Glass sheets of 300 x 300 mm are laid by hand on this table and coated by a die 328 mm wide that passes as little as 0.1 mm above it, so its top must be flat within 5 µm. From its centre, six levelling elements, 25 mm across with M5 threads in the posts beneath, support it at x ±151, y 0 and ±148; under the middle a vacuum manifold 120 mm square, with a round chamber of 92 mm and M5 screws at (±50, ±50), supplies 0.8 bar of suction, and the deck round the table has an opening 342 mm square. DMF, NMP and ink are wiped off it daily, scratches must not lift the sheet, and 60 a year are needed.

A scratch in metal raises a burr that lifts the glass; stone chips downward. I therefore take granite, sawn, drilled with diamond tools and lapped on top.

The slab is 340 x 340 x 50 mm, 1 mm clear of the deck all round, and weighs about 153 N. Between its two rows of supports, 302 mm apart, it sags 5 x 153 x 302³ / (384 x 50,000 x 340 x 50³ / 12) = 0.0003 mm, small against 5 µm.

The die passes over the fixing screws, so their heads are sunk: the corner ones sit in holes 5.5 mm deep, the two side ones in holes 20.5 mm deep.

Nine 4 mm suction holes at 30 mm pitch all open into the manifold's chamber. They pull with 9 x 12.6 x 0.08 = 9 N. From below they are 6 mm wide for 36 mm, so only some 13 mm has to be drilled with the thin tool.

Stone holds no thread, so four 10 mm holes take glued-in inserts for the manifold. The top edges have a 0.8 mm bevel against chipping.

CAD program (FreeCAD, mm):

```python
"""Chuck."""

import FreeCAD as App
import Part
from FreeCAD import Vector

CHUCK, CHUCK_BEVEL = 340, 0.8
CHUCK_T = 50
VACUUM_PITCH, VACUUM_D = 30, 4
VACUUM_WAY, VACUUM_WAY_POINT = (6, 36), 0.6  # the holes are wider below
CHUCK_BOLT_X, CHUCK_BOLT_Y = 151, 148
MANIFOLD_BOLT = 50
INSERT_D = 10
INSERT_L = 15
CLEARANCE = {2.5: 2.9, 3: 3.4, 4: 4.5, 5: 5.5, 6: 6.6, 8: 9}
COUNTERBORE = {2.5: 5, 3: 6.5, 4: 8, 5: 9.5, 6: 11, 8: 15}


def grid(xs, ys, z):
    return [Vector(x, y, z) for x in xs for y in ys]


def pair(middle, offset):
    return [middle - offset, middle + offset]


def row(middle, pitch, count):
    return [middle + pitch * (k - (count - 1) / 2) for k in range(count)]


CHUCK_CORNER_BOLTS = grid(pair(0, CHUCK_BOLT_X), pair(0, CHUCK_BOLT_Y), CHUCK_T - 5.5)
CHUCK_SIDE_BOLTS = grid(pair(0, CHUCK_BOLT_X), [0], CHUCK_T - 20.5)
MANIFOLD_BOLTS = grid(pair(0, MANIFOLD_BOLT), pair(0, MANIFOLD_BOLT), 0)


def drill(shape, points, d, depth):
    """Cut holes that run up from points."""
    return shape.cut([Part.makeCylinder(d / 2, depth, p) for p in points])


def clear_for(shape, seats, m):
    """Cut clearance holes below the seats and counterbores above them."""
    grip = seats[0].z
    shape = drill(shape, [Vector(p.x, p.y, 0) for p in seats], CLEARANCE[m], grip)
    return drill(shape, seats, COUNTERBORE[m], CHUCK_T - grip)


VACUUM_HOLES = grid(row(0, VACUUM_PITCH, 3), row(0, VACUUM_PITCH, 3), 0)

chuck = Part.makeBox(CHUCK, CHUCK, CHUCK_T, Vector(-CHUCK / 2, -CHUCK / 2, 0))
top_edges = [e for e in chuck.Edges if e.CenterOfMass.z > CHUCK_T - 0.001]
chuck = chuck.makeChamfer(CHUCK_BEVEL, top_edges)
chuck = drill(chuck, VACUUM_HOLES, VACUUM_D, CHUCK_T)
chuck = drill(chuck, VACUUM_HOLES, *VACUUM_WAY)
chuck = chuck.cut([
    Part.makeCone(VACUUM_WAY[0] / 2, VACUUM_D / 2, VACUUM_WAY_POINT, p + Vector(0, 0, VACUUM_WAY[1]))
    for p in VACUUM_HOLES
])
for seats in (CHUCK_CORNER_BOLTS, CHUCK_SIDE_BOLTS):
    chuck = clear_for(chuck, seats, 5)
chuck = drill(chuck, MANIFOLD_BOLTS, INSERT_D, INSERT_L + 1)

result = chuck.removeSplitter()
Part.show(result)
```
